A toy quadcopter's body has an opening in its nose for a camera. On craft without one, this part closes the opening and should look like a lens, so that a child sees which end is the front. Measure from the body's seam, upward, and from the nose's front face, backward. The opening is 7.3 mm wide with a round top centred 3.5 mm up, and its sides run down to the seam, each spreading by 2°, so that it is 7.54 mm wide there.

Behind the face, centred 1.55 mm back, the upper shell has a groove 9.4 mm wide and 5.15 mm high, which narrows from 1.05 mm at the seam to 0.94 mm at the top. The lower shell closes it from below. Nothing loads the part but a child's fingertip. It is used indoors, and 100,000 are wanted a year.

With the lower shell closing the groove, the plug needs no fastener of its own. A flange 9 mm wide, 5 mm high and 1 mm thick slides up from the seam and wedges where the groove grows narrower than 1 mm. That keeps the plug in place while the shells are brought together.

A round-topped panel, 7 mm wide and spreading by the same 2°, fills the opening with 0.15 mm of play at each side. From it a stepped barrel stands 2.6 mm out, which gives the look of a lens. The barrel is hollow from behind, with walls of about 1 mm, so it cools evenly and weighs little. The panel's two lower corners stay solid, about 2 mm thick; they cool more slowly and may show a slight sink mark.

I mould it in polypropylene, drawn along the barrel. Barrel and bore both taper that way, so two mould halves are enough. The front edge is rounded by 0.5 mm for small fingers.

CAD program (CadQuery, mm):

```python
"""Nose plug. Blanks the opening where the camera version has its lens.

The seam lies at z = 18 and the nose's front face at y = -14; the nose points to -y.
"""

import math
import cadquery as cq

SEAM = 18
NOSE_D = 7
NOSE_Z = SEAM + NOSE_D / 2
NOSE_Y = -14  # the nose's front face
NOSE_OUT = 2.6
NOSE_WALL = 1
EAR = (9, 5)  # flange of the plug


def lean(height, angle):
    return height * math.tan(math.radians(angle))


def nose_outline():
    """The round-topped panel round the nose barrel, standing on the seam."""
    r = NOSE_D / 2
    foot = r + lean(NOSE_Z - SEAM, 2)
    return (
        cq.Workplane("XZ", origin=(0, NOSE_Y, 0))
        .moveTo(-r, NOSE_Z)
        .lineTo(-foot, SEAM)
        .lineTo(foot, SEAM)
        .lineTo(r, NOSE_Z)
        .threePointArc((0, NOSE_Z + r), (-r, NOSE_Z))
        .close()
    )


def cone(r1, r2, height, y, direction):
    return cq.Solid.makeCone(r1, r2, height, cq.Vector(0, y, NOSE_Z), cq.Vector(0, direction, 0))


face = NOSE_Y - NOSE_OUT
plug = (
    cq.Workplane("XZ", origin=(0, NOSE_Y + NOSE_WALL + 0.05, SEAM))
    .rect(*EAR, centered=(True, False))
    .extrude(-NOSE_WALL)
    .union(nose_outline().extrude(-(2 * NOSE_WALL + 0.05)))
    .union(cone(NOSE_D / 2 - 0.05, NOSE_D / 2 - 0.15, NOSE_OUT - 1, NOSE_Y, -1))
    .union(cone(NOSE_D / 2 - 0.5, NOSE_D / 2 - 0.6, NOSE_OUT, NOSE_Y, -1))
)
plug = plug.faces("<Y").edges().fillet(0.5)
plug = plug.cut(
    cone(NOSE_D / 2 - NOSE_WALL - 0.4, NOSE_D / 2 - NOSE_WALL, NOSE_OUT + NOSE_WALL + 0.05, face + NOSE_WALL, 1)
)

result = plug
```
